- Closes the underside and lower flanks of a floor robot and passes knocks (1.4 J) to its chassis. 3,000 a year.
- Datum: floor under the robot's middle; x sideways, y forward, z up, in mm.
- Body outline: 380 x 480, ends R255, corners R70.
- Chassis: 5 mm plate, underside z 20, edge 7.6 inside the outline; M4 nuts at (±68, 202), (±159, -146), (±60, 41).
- Upper cover: 2.5 wall; its wavy lower edge is at z 46 at the corners, 78 over the wheels, 52 in front, 84 behind.
- Wheels: 74 diameter, x 174 to 203, axis z 37, moving 2.5 up and 2.8 down; hub motors on the same axis reach in to x 106, 46 in diameter up to x 129 and at most 60 from there outward.
- Casters sweep 54 diameter at (±98, ±165).
- Charging port: rear middle, 80 wide, z 44 to 90.
- An RFID coil and magnetic sensors read the floor through the part.
- The floor has 2 mm steps.

Sensors must read through it, so it is plastic. At 3,000 a year a mould pays, and ABS takes knocks well.

The walls are 2.5 mm with 1° of draft. The floor lies at z 8 and rises by 3° from y 110 forward, so the nose stands about 14 mm up and clears a tile's 2 mm step by about 12 mm.

Six hollow cones rise from the floor to the plate at z 20. They carry the screws' clamp straight to the chassis and sink the heads well above the floor.

The side wall stands about 0.5 mm off the plate's edge, so a knock soon reaches metal. Along the top, a lip 6 mm high stands 0.3 mm behind the upper cover's edge and backs it in the same way.

The wheel arches are 82 mm wide at the bottom, and their sides lean by 2.5° for the mould. The caster holes are 57 mm, the motor openings 46 mm wide.

The model, in FreeCAD:

```python
"""Skirt."""

import math
import FreeCAD as App
import Part
from FreeCAD import Vector

LENGTH, WIDTH = 480, 380
END_R, CORNER_R = 255, 70
WALL, DRAFT = 2.5, 1
SHUT_OFF = 2.5  # the sides of the wheel arches and of the port's notch lean by this
EAVE_Z = 124
SEAM_Z, SEAM_SIDE_Z, SEAM_REAR_Z, SEAM_FRONT_Z = 46, 78, 84, 52
SEAM_SIDE_Y, SEAM_END_X = 155, 172
SEAM_LAP, SEAM_PLAY = 6, 0.3  # the skirt's lip stands behind the shell's edge
SKIRT_Z, SKIRT_INSET, SKIRT_R = 8, 4.8, 7
NOSE_Y, NOSE_RISE, NOSE_R = 110, 3, 300  # the skirt's floor rises, to ride over the joints of the tiles
PORT_W, PORT_Z, PORT_R = 80, (44, 90), 8
ARCH_W, ARCH_X = 82, 171.5
CHASSIS_Z = 20
MOTOR_GAP_X = 126
COVER_GAP_W = 46
CASTER_X = 98
CASTER_Y = 165
CASTER_HOLE = 57
CASTERS = [(s * CASTER_X, t * CASTER_Y) for t in (1, -1) for s in (1, -1)]
SKIRT_SCREWS = [(s * x, y) for x, y in ((68, 202), (159, -146), (60, 41)) for s in (1, -1)]


def tan(degrees):
    return math.tan(math.radians(degrees))


def line(a, b):
    return Part.LineSegment(a, b).toShape()


def arc(a, b, c):
    return Part.Arc(a, b, c).toShape()


def rounded_outline(points):
    """A closed wire through (x, y, z) or (x, y, z, corner radius)."""
    corners = [Vector(*p[:3]) for p in points]
    count = len(points)
    bends = []
    for i, p in enumerate(points):
        corner = corners[i]
        if len(p) == 3:
            bends.append((corner, None, corner))
            continue
        radius = p[3]
        back = (corners[i - 1] - corner).normalize()
        ahead = (corners[(i + 1) % count] - corner).normalize()
        half = back.getAngle(ahead) / 2
        reach = radius / math.tan(half)
        middle = corner + (back + ahead).normalize() * (radius / math.sin(half) - radius)
        bends.append((corner + back * reach, middle, corner + ahead * reach))
    edges = []
    for i, (start, middle, end) in enumerate(bends):
        if middle is not None:
            edges.append(arc(start, middle, end))
        edges.append(line(end, bends[(i + 1) % count][0]))
    return Part.Wire(edges)


def bowed_plan(half_w, half_l, end_r, corner_r, z):
    """Straight sides and bowed ends."""
    end_y = half_l - end_r
    corner_x = half_w - corner_r
    side = end_y + math.sqrt((end_r - corner_r)**2 - corner_x**2)
    angle = math.atan2(side - end_y, corner_x)
    knee_x, knee_y = end_r * math.cos(angle), end_y + end_r * math.sin(angle)
    mid_x, mid_y = corner_x + corner_r * math.cos(angle / 2), side + corner_r * math.sin(angle / 2)
    edges = []
    for s in (1, -1):
        edges += [
            line(Vector(s * half_w, -s * side, z), Vector(s * half_w, s * side, z)),
            arc(Vector(s * half_w, s * side, z), Vector(s * mid_x, s * mid_y, z), Vector(s * knee_x, s * knee_y, z)),
            arc(Vector(s * knee_x, s * knee_y, z), Vector(0, s * half_l, z), Vector(-s * knee_x, s * knee_y, z)),
            arc(Vector(-s * knee_x, s * knee_y, z), Vector(-s * mid_x, s * mid_y, z), Vector(-s * half_w, s * side, z)),
        ]
    return Part.Wire(edges)


def plan(inset, z):
    return bowed_plan(WIDTH / 2 - inset, LENGTH / 2 - inset, END_R - inset, CORNER_R - inset, z)


def dome(depth=0.0):
    """The shell's form up to its eave, or the same at a depth under its skin."""
    foot = SEAM_Z - 10 - depth
    return Part.makeLoft([plan(depth + (z - SEAM_Z) * tan(DRAFT), z) for z in (foot, EAVE_Z)], True, True)


def wave(half, top, crest):
    """A hump over the seam's low line: a crest arc, and a hollow arc on each side."""
    knee = (crest, top - (top - SEAM_Z) * crest / half)
    run = half - knee[0]
    angle = math.atan2(knee[1] - SEAM_Z, run)
    radius = run / math.sin(2 * angle)
    hollow = (half - radius * math.sin(angle), SEAM_Z + radius * (1 - math.cos(angle)))
    right, left = Vector(half, 0, SEAM_Z), Vector(-half, 0, SEAM_Z)
    knee_right, knee_left = Vector(knee[0], 0, knee[1]), Vector(-knee[0], 0, knee[1])
    return Part.Face(Part.Wire([
        arc(right, Vector(hollow[0], 0, hollow[1]), knee_right),
        arc(knee_right, Vector(0, 0, top), knee_left),
        arc(knee_left, Vector(-hollow[0], 0, hollow[1]), left),
        line(left, Vector(-half, 0, 0)),
        line(Vector(-half, 0, 0), Vector(half, 0, 0)),
        line(Vector(half, 0, 0), right),
    ]))


def under_seam():
    """All that lies under the shell's wavy lower edge."""
    under = Part.makeBox(2 * WIDTH, 2 * LENGTH, SEAM_Z + 100, Vector(-WIDTH, -LENGTH, -100))
    side = wave(SEAM_SIDE_Y, SEAM_SIDE_Z, 55).rotated(Vector(0, 0, 0), Vector(0, 0, 1), 90)
    for s in (1, -1):
        hump = side.translated(Vector(s * 120, 0, 0)).extrude(Vector(s * (WIDTH - 120), 0, 0))
        under = under.fuse(hump)
    for s, top, crest in ((1, SEAM_FRONT_Z, 80), (-1, SEAM_REAR_Z, 70)):
        end = wave(SEAM_END_X, top, crest).translated(Vector(0, s * (SEAM_SIDE_Y + 2), 0))
        under = under.fuse(end.extrude(Vector(0, s * (LENGTH - SEAM_SIDE_Y - 2), 0)))
    return under.removeSplitter()


def port_notch():
    """The gap for the charging port in the skirt."""
    half, end = PORT_W / 2 + 0.3, PORT_Z[0] - 0.3
    wide, mouth = half + 50 * tan(SHUT_OFF), end + 50
    y = -215
    outline = rounded_outline([(-wide, y, mouth), (wide, y, mouth), (half, y, end, PORT_R), (-half, y, end, PORT_R)])
    return Part.Face(outline).extrude(Vector(0, -100, 0))


def tub(depth=0.0):
    """The skirt's form, or the same at a depth under its skin."""
    floor = SKIRT_Z + depth
    form = Part.makeLoft(
        [plan(SKIRT_INSET + depth - (z - SKIRT_Z) * tan(DRAFT), z) for z in (floor - 1, PORT_Z[1] + 5 + depth)],
        True, True)
    ground = rounded_outline([
        (-WIDTH, -LENGTH, 0),
        (-WIDTH, -LENGTH, floor),
        (-WIDTH, NOSE_Y, floor, NOSE_R - depth),
        (-WIDTH, LENGTH, floor + (LENGTH - NOSE_Y) * tan(NOSE_RISE)),
        (-WIDTH, LENGTH, 0),
    ])
    form = form.cut(Part.Face(ground).extrude(Vector(2 * WIDTH, 0, 0))).Solids[0]
    rim = [e for e in form.Edges if e.BoundBox.ZMax < SEAM_Z and e.BoundBox.XLength < WIDTH - 20]
    return form.makeFillet(SKIRT_R - depth, rim)


def skirt_cones(grow):
    """The hollow cones on which the skirt meets the chassis"""
    height = CHASSIS_Z - SKIRT_Z
    foot = CHASSIS_Z - WALL + grow - height
    return [Part.makeCone(6 + grow + height * tan(10), 6 + grow, height, Vector(x, y, foot)) for x, y in SKIRT_SCREWS]


def flared_slot(x, length, width, radius, z, height, taper):
    """A rounded rectangle around (x, 0) that widens on its way up."""
    sections = []
    for rise in (0, height):
        grow = rise * tan(taper)
        a, b, r = length / 2 + grow, width / 2 + grow, radius + grow
        sections.append(rounded_outline([(x + i * a, j * b, z + rise, r) for i, j in ((-1, -1), (1, -1), (1, 1), (-1, 1))]))
    return Part.makeLoft(sections, True, True)


def skirt_openings():
    """Wheel arches, and the holes for motors, casters and screws."""
    cutters = []
    height = CHASSIS_Z - SKIRT_Z
    for s in (1, -1):
        cutters.append(flared_slot(s * (ARCH_X + 20), 40, ARCH_W, 3, SKIRT_Z - 1, PORT_Z[1], SHUT_OFF))
        cutters.append(flared_slot(s * (ARCH_X + 5 + MOTOR_GAP_X) / 2, ARCH_X + 5 - MOTOR_GAP_X, COVER_GAP_W, 4,
                                   SKIRT_Z - 1, height, 3))
    for x, y in CASTERS:
        cutters.append(Part.makeCone(CASTER_HOLE / 2, CASTER_HOLE / 2 + height * tan(3), height, Vector(x, y, SKIRT_Z - 1)))
    for x, y in SKIRT_SCREWS:
        cutters.append(Part.makeCylinder(2.6, WALL + 2, Vector(x, y, CHASSIS_Z - WALL - 1)))
    return cutters


def skirt_lip(under):
    """The band inside the shell's edge, before it is hollowed: it passes a knock on to the skirt and the chassis"""
    return dome(WALL + SEAM_PLAY).common(under.translated(Vector(0, 0, SEAM_LAP))).cut(under)


under = under_seam()
skirt = tub().common(under)
skirt = skirt.fuse(skirt_lip(under)).removeSplitter()
skirt = skirt.cut(tub(WALL).cut(skirt_cones(WALL)))
for cutter in skirt_cones(0) + [port_notch()] + skirt_openings():
    skirt = skirt.cut(cutter)

result = skirt.removeSplitter()
Part.show(result)
```
